A 3D printer pushes 1.75 mm filament with a toothed wheel, and this part presses the filament against it. The datum is the wheel's axis at the motor's face; x runs with the filament, y is up, z outward.

- It turns on a 6 mm sleeve at (15.5, -15.5). Round the sleeve, a 10 mm boss of the housing reaches in to z 18.5.
- The filament runs at y -6.7, z 16.5, under the 12 mm wheel. A 623 bearing (3 x 10 x 4 mm) on a 3 x 12 mm pin, with an M3 washer (7 x 0.5 mm) on its outer side, must press it upward with at least 45 N.
- A 7 mm spring along x, at y 12, z 14.5, bears on this part at x 15.5 with 29 N at work.
- After the wheel the filament must find its way to an outlet at x 23.
- A finger must be able to free the filament, by 9° of swing.
- Housing: z 8 to 20.5, and to 22.7 round the bearing; open at the top, y 23, from x 7.4 to 21.5.
- The bed's edge, y 25 to 28, reaches out to z 8; keep 1.5 mm off it.
- 3,000 a year.

A bell crank turns the spring's sideways push into an upward one. The spring acts 27.5 mm from the pivot and the bearing 15.5 mm, so 29 N becomes 29 x 27.5 / 15.5 = 51 N on the filament.

The bearing sits in a fork that holds its pin at both ends, so the pin can't tilt under that load. The pin's hole is reamed to 2.98 mm for a press fit.

Behind the bearing, a nose with a 6 mm funnel catches the filament and leads it through a 2.8 mm bore. The filament lifts the lever by 4.4° from its stop, so the bore is tilted by that angle and lines up at work.

The upright arm ends in a tab above the housing. A finger, 41 mm from the pivot, starts it with 19 N. A 4.8 mm bevel keeps the tab off the bed's edge.

PETG, printed flat, lets the spring bend the lever along its layers.

The model, in build123d:

```python
"""Feeder lever. A bell crank: the spring presses its bearing on the filament, and the tab frees it. Only the tab shows."""

from math import degrees
from build123d import *

SLIDE_FIT = 0.3
LEAD_IN = 0.5
M3_WASHER = (3.2, 7, 0.5)
MOTOR_P = 31
BEARING_BORE = 3
BEARING_D = 10
BEARING_W = 4
BEARING_RACE = 5.2
FEEDER_WALL = 8
FEEDER_ROOF = 20.5
FEEDER_X = (-23.5, 29)
WHEEL_MODULE = 0.4
WHEEL_TEETH = 28
WHEEL_D = WHEEL_MODULE * (WHEEL_TEETH + 2)
FILAMENT_D, BITE, NIP = 1.75, 0.15, 0.4  # how deep the teeth sink in, and the gap that the lever's stop leaves with no filament
FILAMENT_Z = 16.5
GUIDE_BORE = 2.8
FUNNEL_D = 6
FUNNEL_L = 4
FILAMENT_Y = BITE - (WHEEL_D + FILAMENT_D) / 2
PINCH_Y = -WHEEL_D / 2 - NIP - BEARING_D / 2
PIVOT = (MOTOR_P / 2, -MOTOR_P / 2)
LEVER_HUB_D = 11
LEVER_X = (13.5, 21.5)
LEVER_AT_WORK = degrees((FILAMENT_D - BITE - NIP) / PIVOT[0])  # how far the filament lifts it off its stop
FORK_GAP, FORK_TOP, FORK_FIT, PIN_L = BEARING_D / 2 + 0.4, 22.4, 0.02, 12  # the fork holds the pinch bearing's pin at both ends
FORK = [(-7.6, -15.4), (9.5, -15.4), (9.5, -7.4), (-2.2, -7.4), (-5, -10.4), (-7.6, -10.4)]
LEVER_NOSE = [(LEVER_X[0], -2.2), (7.5, -2.2), (FORK_GAP, -3.6), (FORK_GAP, FORK[0][1])]  # its funnel takes the filament straight from the nip
SLEEVE_D = 6
SLEEVE_BOSS_Z = 18.5
LEVER_Z = FEEDER_WALL + SLIDE_FIT
TAB_Y, TAB_OUT, TAB_BEVEL = (23.8, 27.8), 23.5, 4.8  # the bevel keeps the tab 1.6 off the bed plate
SPRING_Y = 12
SPRING_Z = 14.5
SPRING_X = (-6, 15.5)
SPRING_D = 7
PINCH_ARM_W = 10
LOW = (Align.CENTER, Align.CENTER, Align.MIN)


def facing(origin, normal, x_dir=None):
    """The place whose z points along normal."""
    return Plane(origin=origin, x_dir=x_dir, z_dir=normal).location


def half_section(points):
    """A profile of (radius, z) points, to be revolved about z."""
    with BuildSketch(Plane.XZ) as section:
        Polygon(*points, align=None)
    return section.sketch


def socket_bore(d, depth):
    """A blind bore down from z = 0 with a lead-in at its mouth."""
    with BuildPart() as bore:
        revolve(half_section([(0, 0), (0, -depth), (d / 2, -depth), (d / 2, -LEAD_IN), (d / 2 + LEAD_IN, 0)]), Axis.Z)
    return bore.part


FILAMENT = facing((0, FILAMENT_Y, FILAMENT_Z), (1, 0, 0))  # z runs with the filament
SPRING_AT = facing((SPRING_X[0], SPRING_Y, SPRING_Z), (1, 0, 0))
GUIDE = Pos(*PIVOT) * Rot(0, 0, -LEVER_AT_WORK) * Pos(-PIVOT[0], -PIVOT[1]) * FILAMENT  # in line with it when the lever is at work

seat = FILAMENT_Z - BEARING_W / 2
with BuildPart() as lever:
    with BuildSketch(Plane.XY.offset(LEVER_Z)):
        SlotCenterPoint((PIVOT[0] / 2, (PIVOT[1] + PINCH_Y) / 2), (0, PINCH_Y), PINCH_ARM_W)
    extrude(amount=seat - SLIDE_FIT - LEVER_Z)
    with BuildSketch(Plane.XY.offset(LEVER_Z)):
        with Locations(PIVOT):
            Circle(LEVER_HUB_D / 2)
        Polygon(PIVOT, (PIVOT[0] + LEVER_HUB_D / 2, PIVOT[1]), (LEVER_X[1], FILAMENT_Y), (LEVER_X[1], TAB_Y[0]), (LEVER_X[0], TAB_Y[0]), *LEVER_NOSE, align=None)
    extrude(amount=FEEDER_ROOF - SLIDE_FIT - LEVER_Z)
    with BuildSketch(Plane.XY.offset(LEVER_Z)) as tab:
        with Locations((LEVER_X[0], TAB_Y[0])):
            Rectangle(LEVER_X[1] - LEVER_X[0], TAB_Y[1] - TAB_Y[0], align=Align.MIN)
        fillet(tab.vertices().group_by(Axis.Y)[-1], 1.5)
    extrude(amount=TAB_OUT - LEVER_Z)
    chamfer(lever.edges().group_by(Axis.Z)[-1], 1)
    with BuildSketch(Plane.YZ.offset(LEVER_X[0])):
        Polygon((TAB_Y[1] - TAB_BEVEL, LEVER_Z), (TAB_Y[1], LEVER_Z), (TAB_Y[1], LEVER_Z + TAB_BEVEL), align=None)
    extrude(amount=LEVER_X[1] - LEVER_X[0], mode=Mode.SUBTRACT)
    with BuildSketch(Plane.XY.offset(LEVER_Z)):
        Polygon(*FORK, align=None)
    extrude(amount=FORK_TOP - LEVER_Z)
    with Locations((0, PINCH_Y, seat - SLIDE_FIT)):
        Box(2 * FORK_GAP, 2 * FORK_GAP, SLIDE_FIT + BEARING_W + M3_WASHER[2], align=LOW, mode=Mode.SUBTRACT)
        Cylinder(BEARING_RACE / 2 + 0.4, SLIDE_FIT, align=LOW)
    with Locations((0, PINCH_Y, FORK_TOP)):
        add(socket_bore(BEARING_BORE - FORK_FIT, PIN_L), mode=Mode.SUBTRACT)
    with Locations((FORK[1][0], PIVOT[1], SLEEVE_BOSS_Z - SLIDE_FIT)):
        Box(2 * LEVER_HUB_D, LEVER_HUB_D + 2 * SLIDE_FIT, FEEDER_ROOF, align=(Align.MIN, Align.CENTER, Align.MIN), mode=Mode.SUBTRACT)
    with Locations((*PIVOT, SLEEVE_BOSS_Z - SLIDE_FIT)):
        add(socket_bore(SLEEVE_D + SLIDE_FIT, FEEDER_ROOF), mode=Mode.SUBTRACT)
    with Locations(GUIDE * Pos(0, 0, FORK_GAP - 1)):
        Cylinder(GUIDE_BORE / 2, FEEDER_X[1], align=LOW, mode=Mode.SUBTRACT)
        Cone(FUNNEL_D / 2, GUIDE_BORE / 2, FUNNEL_L, align=LOW, mode=Mode.SUBTRACT)
    with Locations(SPRING_AT):
        Cylinder(SPRING_D / 2 + SLIDE_FIT, SPRING_X[1] - SPRING_X[0], align=LOW, mode=Mode.SUBTRACT)

result = lever.part
```
